We need a lid that never comes off, for a control cabinet of 80 kg. The whole cabinet is lifted by it when it goes onto its robot carriage.

Positions are from the middle of the front plane.
- It lies on the upper edge of folded walls, 618 wide and 468 deep outside, with back corners of radius 4. At the front the walls have rims that leave 574 between them.
- The door's seal presses on the front plane from 4 to 10 below the lid's top.
- A signal lamp with a 22 mm threaded stem stands at x 236, 91 back. Its nut goes on from inside.
- A crane with a two-leg sling lifts the cabinet, which may lean by up to 15°. Its mass centres about 90 behind the middle and 480 below the lid.
- Dust and spatter fall on it.
- 150 a year.

Lying on top of the walls, the lid has its weld at the outer edge and no upward-facing gap. At the two front corners the sheet runs on over the rims to the front plane. If it ended where the bend begins, 4 mm behind that plane, a slot of about 2 × 20 mm behind each 2 mm rim would let dust and spatter in. The weld closes the 0.4 mm slit at each end of the bend, and is ground flush at the front, where the door shuts. The lid is 2 mm DC01, laser-cut, with one bend and the walls' own outline: 618 × 468, all four corners of radius 4.

The bend makes an 18 mm lip at the front, flush with the rims, which covers the seal's strip with 8 mm to spare. It is 573.2 long, so 0.4 mm stays at each rim.

Two 11 mm holes take M10 lifting eyes with nuts below. They lie on a diagonal through the middle, at (−272, 37) and (272, 431). The centre of mass is 73 mm to one side of that line, so the cabinet leans by about 9° (73 / 480). Each is only 37 mm from two edges, so the upward pull of about 400 N has a short way into the walls. Under a bare nut the 2 mm sheet would still be too weak. A sling leg at 45° also pulls sideways with 400 N, about 23 mm above the sheet, and these 9 N·m alone would bend it to about 160 MPa at the eye's 25 mm collar; DC01 may yield from 140 MPa. So the cabinet's designer is asked for a mild steel plate of 60 × 60 × 4 mm, with an 11 mm hole, between the lid and each nut; the cabinet must not be lifted without them. The plate clears the walls by 5 mm and carries the pull out to them. About 350 N (400 / 2 × (1 + 23 / 30)) press up along its outer edge, 7 mm from the lid's, and bend the sheet there to about 60 MPa (6 × 350 × 7 / (60 × 2²)). The plate itself bends to about 80 MPa across its hole (6 × 350 × 30 / (49 × 4²)). Lid, plate and nut take 14.4 mm of the eye's thread. A 22.3 mm hole takes the lamp.

The model, in FreeCAD:

```python
"""Cabinet top. X and Y run from the middle of the front plane, Z up from the cabinet's underside: the lid's top lies at 950."""

import math
import FreeCAD as App
import Part
from FreeCAD import Vector

SHEET_GAP = 0.4  # between two flanges at a corner
BOTH = (-1, 1)
CLEAR = {3: 3.4, 4: 4.5, 5: 5.5, 6: 6.6, 8: 9, 10: 11, 12: 13.5, 16: 17.5}


def through(place, d, t):
    """A drill for a hole down through a sheet t thick, from its top at that place."""
    return Part.makeCylinder(d / 2, t, place - Vector(0, 0, t))


def flange(start, length, t, height):
    """A flange along X, bent down from the front edge of a sheet: start lies on the sheet's top, two thicknesses behind the flange's outer face."""
    def at(y, z):
        return start + Vector(0, y, z)

    def bend(r):
        # Both bends turn about the same axis, two thicknesses below the top
        c = r * math.sqrt(0.5)
        return Part.Arc(at(0, r - 2 * t), at(-c, c - 2 * t), at(-r, -2 * t)).toShape()

    section = Part.Wire([
        Part.makeLine(at(t, 0), at(0, 0)),
        bend(2 * t),
        Part.makeLine(at(-2 * t, -2 * t), at(-2 * t, -height)),
        Part.makeLine(at(-2 * t, -height), at(-t, -height)),
        Part.makeLine(at(-t, -height), at(-t, -2 * t)),
        bend(t),
        Part.makeLine(at(0, -t), at(t, -t)),
        Part.makeLine(at(t, -t), at(t, 0)),
    ])
    return Part.Face(section).extrude(Vector(length, 0, 0))


CABINET_W, CABINET_D, CABINET_H, CASE_T = 618, 468, 950, 2
RETURN = 22
TOWER_AT = Vector(236, 91, CABINET_H)
CABINET_EYES_AT = [Vector(s * 272, CABINET_D / 2 + s * 197, CABINET_H) for s in BOTH]  # a separate steel plate, 60 x 60 x 4, must lie between the lid and each eye's nut
PANEL_HOLE = 22.3

w, t = CABINET_W / 2, CASE_T

# Beside the bend the sheet runs on over the walls' rims; the weld closes the slit at each end of the bend
top = Part.makeBox(CABINET_W, CABINET_D, t, Vector(-w, 0, CABINET_H - t))
corners = [e for e in top.Edges if e.BoundBox.ZLength > t / 2]
top = top.makeFillet(2 * t, corners)
top = top.cut(Part.makeBox(2 * (w - RETURN), 3 * t, 3 * t, Vector(RETURN - w, -t, CABINET_H - 2 * t)))

start = Vector(RETURN + SHEET_GAP - w, 2 * t, CABINET_H)
top = top.fuse(flange(start, 2 * (w - RETURN - SHEET_GAP), t, 18)).removeSplitter()

holes = [through(TOWER_AT, PANEL_HOLE, t)] + [through(at, CLEAR[10], t) for at in CABINET_EYES_AT]
top = top.cut(holes)

result = top
Part.show(result)
```
